- Holds the fixed ring of a robot joint's gear to the motor housing, and lets strain gauges measure the torque: 39 N m rated, 74 N m peak.
- Datum: the housing's flat top face; z toward the gear.
- Housing: a 27.98 mm boss, 1.8 mm high, centres the part. The face is free for M3 threads out to 50 mm diameter, except for a 4 mm hole 22 mm from the axis.
- A bearing's inner ring, 50 mm bore, stands 0.01 to 0.02 mm proud of that face and must be clamped at its edge.
- Gear ring: 70 mm across, seated at z 11, with a 53.98 mm spigot 2.5 mm long and twelve 3.5 mm holes on a 62 mm circle.
- Turning parts outside: 56 mm bore from z 2.8 to 5.8, then 68.8 mm.
- The gauges' flat tail, 3.5 mm wide, must reach the 4 mm hole from outside.
- Four per arm, 600 a year.

The gauges need a short wall that twists measurably without yielding. I turn the part from aluminium 7075-T6 with a wall 0.8 mm thick, 54 mm outside, between a floor and a flange. Shear is T / (2πr²t): 74 N m / (2π × 26.6² × 0.8 mm³) = 21 MPa at peak, far below yield.

The 2.5 mm floor fits over the boss and overlaps the bearing's inner ring by 2 mm to clamp it. Twelve M3 screws on a 36 mm circle hold it by friction: 12 × 4 kN × 0.1 × 18 mm = 86 N m. A 0.5 mm chamfer stiffens the wall's root.

The flange is 68 mm across and 4.5 mm thick, so it clears the turning parts by 0.4 mm. Its bore takes the gear's spigot, with 0.3 mm left below. Twelve M3 threads hold the gear by friction, one for each hole of the ring: 12 × 4 kN × 0.1 × 31 mm = 149 N m, twice the peak. Six would give about 74 N m: no margin over the peak, so one screw tightened low would let the ring slip.

A milled groove, 5 mm wide and 0.7 mm deep, leads the tail under the floor.

The part in FreeCAD (millimetres):

```python
"""Large torque support. The housing's top face, the brief's datum, lies at z = 5.5 here."""

import math

import FreeCAD as App
import Part
from FreeCAD import Vector

low, top = 5.5, 16.5
support = (14, 26.2)
support_pcd = 36
support_n = 12
floor = 8
flange = 34
flange_z = 12
way = 22
spline = 35
spigot = (27, 2.5)
spline_pcd = 62
WALL_ROOT = 0.5
TAIL_GROOVE = (5, 0.7)
CLEAR = {3: 3.4}
DOWN = Vector(0, 0, -1)


def circle_of(pcd, count, z, start=0):
    angles = [math.radians(start + 360 * k / count) for k in range(count)]
    return [Vector(pcd / 2 * math.cos(t), pcd / 2 * math.sin(t), z) for t in angles]


def eased(points, corners, c=0.3):
    """The profile with a lead-in chamfer at the corners given."""
    out = []
    for k, p in enumerate(points):
        near = (points[k - 1], points[(k + 1) % len(points)])
        out += [tuple(a + (b - a) * c / math.dist(p, q) for a, b in zip(p, q)) for q in near] if k in corners else [p]
    return out


def torque_support_profile():
    """Its lower bore sits on the motor housing's boss, and its upper one takes the circular spline's spigot."""
    wall = support[1] + 0.8  # the outside of the thin wall
    deep = top - spigot[1] - 0.3
    outside = [(wall, low), (wall, flange_z), (flange, flange_z), (flange, top)]
    bore = [(spigot[0], top), (spigot[0], deep), (support[1], deep), (support[1], floor)]
    points = eased(outside + bore + [(support[0], floor), (support[0], low)], (len(outside + bore) - 1,), WALL_ROOT)
    return eased(points, (0, len(outside) - 1, len(outside), len(points) - 1))


profile = [Vector(r, 0, z) for r, z in torque_support_profile()]
body = Part.Face(Part.makePolygon(profile + profile[:1])).revolve(Vector(0, 0, 0), Vector(0, 0, 1), 360)

# the gauge circuit's tail runs in under the foot
r = TAIL_GROOVE[0] / 2
inner_end = Part.Arc(Vector(-r, way, low), Vector(0, way - r, low), Vector(r, way, low)).toShape()
sides = Part.makePolygon([Vector(r, way, low), Vector(r, spline, low), Vector(-r, spline, low), Vector(-r, way, low)])
groove = Part.Face(Part.Wire([inner_end] + sides.Edges)).extrude(Vector(0, 0, TAIL_GROOVE[1]))

support_spots = circle_of(support_pcd, support_n, floor, 90 + 180 / support_n)
spline_spots = circle_of(spline_pcd, 12, top)  # one for each hole of the gear ring
holes = [Part.makeCylinder(CLEAR[3] / 2, 3.5, p, DOWN) for p in support_spots]
holes += [Part.makeCylinder(3 / 2, top - flange_z + 1.2, p, DOWN) for p in spline_spots]

result = body.cut([groove] + holes)
Part.show(result)
```
